Beside the sitter's right shoulder, an air cell pushes a padded cushion inward by 40 mm. This is the cushion's outer skin; a foam filling will be made to fit it. Behind the foam lies a bladder of 120 x 80 mm, its long side rising toward the rear, 65° above the horizontal. The cell rides on a larger cushion. From the bladder's centre there is room for 120 mm to the front, 100 mm to the rear, 130 mm down and 110 mm up. A folding fabric band joins the skin's rim to the base. The shoulders need their space when the cell is empty, so the skin may stand at most 25 mm out from the band. The bladder alone holds the air; at 0.4 bar it starts with up to 380 N. 1,500 a year.

The skin bears no air pressure. It only spreads the push of 380 N over the shoulder and takes the rubbing, so 1.2 mm coated leather is enough. It is drawn over a last into a dome, without a seam where the shoulder rubs.

In outline it is a leaf of about 166 x 198 mm. That covers the slanting bladder with a margin for the foam and the folding band, and stays inside the room given.

The dome is 18 mm high. Its side rises steeply at first, then rounds over to a flat crown at two fifths of the outline's size. With the cell empty there is no hard edge against the arm, and with the cell full the foam's middle does the pressing. The back is open, and its rim is sewn to the band.

The part in CadQuery (millimetres):

```python
"""Right inner shoulder airbag. x runs to the rear and y up, from the chair's origin: the bladder's centre is at (1205, 890). The rim lies on z = 0, and z points to the sitter."""

import math
import cadquery as cq

LEATHER = 1.2
INNER_PETAL = [(1165, 800), (1136, 835), (1134, 885), (1152, 930), (1200, 972), (1250, 984), (1292, 972), (1300, 935), (1258, 855), (1222, 800), (1195, 786)]
PETAL_H = 18
SECTIONS = 40


def neighbours(points):
    return zip(points[-1:] + points[:-1], points, points[1:] + points[:1])


def outward(points):
    """The unit normal at each point of a closed outline."""
    way = math.copysign(1, sum(p[0] * b[1] - b[0] * p[1] for _, p, b in neighbours(points)))
    return [(way * (b[1] - a[1]) / math.dist(a, b), way * (a[0] - b[0]) / math.dist(a, b)) for a, _, b in neighbours(points)]


def shrunk(points, about, across, along=None):
    """The outline scaled about a point."""
    return [(about[0] + (u - about[0]) * across, about[1] + (v - about[1]) * (along or across)) for u, v in points]


def spans(points, like):
    """The cubic spans of a smooth closed curve through points, paced by the chords of the outline like."""
    chords = [math.dist(p, b) for _, p, b in neighbours(like)]
    slopes = [[(b[k] - a[k]) / (c0 + c1) for k in range(3)] for (a, _, b), (c0, c1, _) in zip(neighbours(points), neighbours(chords))]
    return [[p, tuple(p[k] + s[k] * c / 3 for k in range(3)), tuple(b[k] - t[k] * c / 3 for k in range(3)), b] for (_, p, b), (_, s, t), c in zip(neighbours(points), neighbours(slopes), chords)]


def contour(points, like):
    return cq.Wire.assembleEdges([cq.Edge.makeBezier([cq.Vector(*p) for p in span]) for span in spans(points, like)])


def net(rows, wall):
    """The control net of the rows, or of the face that lies one wall inside them."""
    normals, out = [outward(points) for _, points in rows], []
    leans = [[math.atan2((p[0] - q[0]) * n[0] + (p[1] - q[1]) * n[1], h1 - h0) for p, q, n in zip(a, b, ns)] for (h0, a), (h1, b), ns in zip(rows, rows[1:], normals)]
    for k, (height, points) in enumerate(rows):
        row = []
        for i, (p, n) in enumerate(zip(points, normals[k])):
            below, above = leans[max(k - 1, 0)][i], leans[k][i] if k < len(leans) else math.pi / 2
            reach = wall / math.cos((above - below) / 2)
            drawn, sunk = (reach * math.cos((above + below) / 2), reach * math.sin((above + below) / 2)) if k else (wall / math.cos(above), 0)
            row.append((p[0] - n[0] * drawn, p[1] - n[1] * drawn, height - sunk))
        out.append(row)
    return out


def between(grid, t):
    """The points of the section at t, from 0 at the rim to 1 at the crown."""
    weights = ((1 - t) ** 3, 3 * t * (1 - t) ** 2, 3 * t**2 * (1 - t), t**3)
    return [tuple(sum(w * p[k] for w, p in zip(weights, column)) for k in range(3)) for column in zip(*grid)]


def dome(rows, under=0):
    """A smooth solid that rises from the first row (height, outline) to a flat crown at the last; the rows between pull it like a spline's handles. Its face lies under the rows by so much."""
    grid, like = net(rows, under), rows[0][1]
    return cq.Solid.makeLoft([contour(between(grid, i / SECTIONS), like) for i in range(SECTIONS + 1)])


def hollow(rows, wall):
    """The dome as a shell that is open at its rim."""
    return cq.Workplane(obj=dome(rows)).cut(cq.Workplane(obj=dome(rows, wall)), clean=False)


def puff(points, height, crown=0.5):
    """Rows of a cushion that swells to a small crown."""
    middle = [(min(p[k] for p in points) + max(p[k] for p in points)) / 2 for k in (0, 1)]
    return [(h * height, shrunk(points, middle, k)) for h, k in ((0, 1), (0.7, 0.98), (1, 0.6 + 0.4 * crown), (1, crown))]


INNER_PETAL_ROWS = puff(INNER_PETAL, PETAL_H, 0.4)

result = hollow(INNER_PETAL_ROWS, LEATHER)
```
